The canopy of a floor-standing machine has a thin sheet roof that needs support from front to rear. You're designing the member that does it; there are two per machine, 300 either side of the middle, so 200 a year.

Heights are from the floor, y is from the cabinet's front face to the rear. Three cross tubes, 40 mm square, carry you, with their tops at z 1908 and centres at y -78, 670 and 1178. The flat of the roof has its underside at z 1948. At front and rear the roof slopes down at 45 degrees: its outer face runs from z 1950 at y -58 and 1158 to z 1908 at y -100 and 1200, and the sheet is 2 thick.

Take a fitter's knee, 1,000 N, midway between two tubes. You will be welded to tubes and roof.

The gap between cross tubes and roof is exactly 40 mm, so a 40 mm square tube fills it without packing. I take S235 with a 3 mm wall, sawn to length, then welded in and coated with the canopy.

The longest span is 670 + 78 = 748 mm. A knee in its middle gives 1,000 x 748 / 4 = 187,000 N mm. The section modulus, with the rounded corners, is about 4,750 mm³, so the stress is 39 MPa against a yield of 235 MPa.

Square ends would foul the roof's slopes. Both ends are therefore mitred at 45 degrees: the tube is 1,290 mm long at the bottom and 1,210 mm at the top. That leaves about 1.5 mm to the inside of the sloping sheet, which takes up saw and welding errors, and still covers all but 3 mm of the outer cross tubes. There are no holes, so either end can face forward.

The model, in FreeCAD:

```python
"""Roof rib. Its x is the machine's y, front to rear, and z is up; the origin is the tube's middle, at y 550 and z 1928 in the machine."""

import FreeCAD as App
import Part
from FreeCAD import Vector

DEPTH = 1200
APRON = 100
RING_SIZE, RING_WALL, RING_R = 40, 3, 5
ROOF_CHAMFER = 42
ROOF_W = DEPTH + APRON - 2 * ROOF_CHAMFER
RIB_L = ROOF_W + RING_SIZE - 6


def bar(size, r, length):
    """Square bar along x, about its middle, with its long edges rounded."""
    box = Part.makeBox(length, size, size, Vector(-length / 2, -size / 2, -size / 2))
    return box.makeFillet(r, [e for e in box.Edges if e.BoundBox.XLength > length / 2])


def tube(size, wall, r, length):
    """Square tube along x, about its middle."""
    return bar(size, r, length).cut(bar(size - 2 * wall, r - wall, length))


def symmetric(*points):
    """A face in the XZ plane from the corners (x, z) of its right half."""
    corners = [Vector(x, 0, z) for x, z in points]
    corners += [Vector(-x, 0, z) for x, z in reversed(points)]
    return Part.Face(Part.makePolygon(corners + corners[:1]))


part = tube(RING_SIZE, RING_WALL, RING_R, RIB_L + RING_SIZE)
profile = symmetric(((RIB_L + RING_SIZE) / 2 + 1, -RING_SIZE / 2 - 1), ((RIB_L - RING_SIZE) / 2 - 1, RING_SIZE / 2 + 1))
profile.translate(Vector(0, -RING_SIZE, 0))
part = part.common(profile.extrude(Vector(0, 2 * RING_SIZE, 0)))

result = part
Part.show(result)
```
